A toy robot has a round floor projector in its belly. This part is the dark brow that frames it and sets the angle of the lens ring, which is fitted afterwards.

Measured from the projector's axis and the centre of the ball-shaped belly:
- The belly's surface has a radius of 28.8 mm.
- The lens ring is 40.6 mm across. Three teeth reach out to a radius of 23 mm; each spans 22°, one at the top and one 56° to either side. They stand 1.4 mm off the belly.
- A raised rim on the belly leaves a radius of 26.1 mm free from 14.8 mm along the axis outward. Lower down, the rim and the chest round the ball come further in.
- Two slots lie at a radius of 23 mm, 28° either side of the top, 2.6 mm wide across the robot and 4.3 mm tall as seen from its front. They are cut straight from the front; the projector's axis points 34° below that. The wall there is 3.2 mm deep along the axis.
- The brow must cover the top and pass the horizontal on both sides.
- The belly is white ABS. 100,000 a year.

The brow must lie on a ball, find its own place and hold the lens ring's teeth at their angle. I mould it in black ABS, which can be cemented to the ABS belly.

It is a ring sector from 20.45 to 25.8 mm radius, reaching 113° to each side of the top. Its outer face follows a ball of 31 mm, so the wall is about 2.1 mm thick and stands 0.8 mm proud of the teeth. A gap of 0.08 mm underneath is left for adhesive. The foot is cut flat at 14.8 mm along the axis, so the outermost 1 mm of the brow isn't glued and stays clear of the rim's root and the chest.

Three notches take the teeth with 0.15 mm of play at the tip and half a degree at each flank. Outside them 2.65 mm of material remains, so the brow stays in one piece. Two 2.4 mm pegs fit the slots sideways with 0.2 mm of play. They lie 34° aslant in the slots and so take up about 4.1 mm of their height, which leaves about 0.2 mm up and down too. They reach 2.4 mm into the wall, measured on their own axis.

The part in CadQuery (millimetres):

```python
"""Arch. The black brow over the projector. Two pegs locate it, and its notches clock the bezel's teeth."""

from math import cos, radians, sin, sqrt
import cadquery as cq


def polar(radius, angle):
    return radius * cos(radians(angle)), radius * sin(radians(angle))


GLUE_GAP = 0.08
PEG_D = 2.4
POD_R = 28.8
BEZEL_R = 20.3
TOOTH_R = 23
BEZEL_TEETH = ((-67, -45), (-11, 11), (45, 67))
ARCH_R = 25.8
ARCH_T = 2.2
ARCH_END = 113
ARCH_FOOT, ARCH_PEG_R, ARCH_PEGS = 14.8, 23, (-28, 28)
DOME_R = 16.6


def ball(radius):
    return cq.Workplane("XZ").sphere(radius)


def arch_pegs():
    """Where each peg of the arch meets the pod, about the projector's axis."""
    return [polar(ARCH_PEG_R, 90 - angle) for angle in ARCH_PEGS]


def ring_sector(inner, outer, start, end):
    """Part of a ring about the projector's axis; the angles count from its top."""
    at = lambda radius, angle: polar(radius, 90 - angle)
    middle = (start + end) / 2
    return (
        cq.Workplane("XY", origin=(0, 0, ARCH_FOOT))
        .moveTo(*at(inner, start))
        .threePointArc(at(inner, middle), at(inner, end))
        .lineTo(*at(outer, end))
        .threePointArc(at(outer, middle), at(outer, start))
        .close()
        .extrude(40 - ARCH_FOOT)
    )


arch = (
    ring_sector(BEZEL_R + 0.15, ARCH_R, -ARCH_END, ARCH_END)
    .intersect(ball(POD_R + ARCH_T))
    .cut(ball(POD_R + GLUE_GAP))
)
for a, b in BEZEL_TEETH:
    arch = arch.cut(ring_sector(DOME_R, TOOTH_R + 0.15, a - 0.5, b + 0.5))

depth = sqrt(POD_R ** 2 - ARCH_PEG_R ** 2)
pegs = (
    cq.Workplane("XY", origin=(0, 0, depth - 2.4))
    .pushPoints(arch_pegs())
    .circle(PEG_D / 2)
    .extrude(2.4 + 3)
    .intersect(ball(POD_R + ARCH_T / 2))
)

result = arch.union(pegs)
```
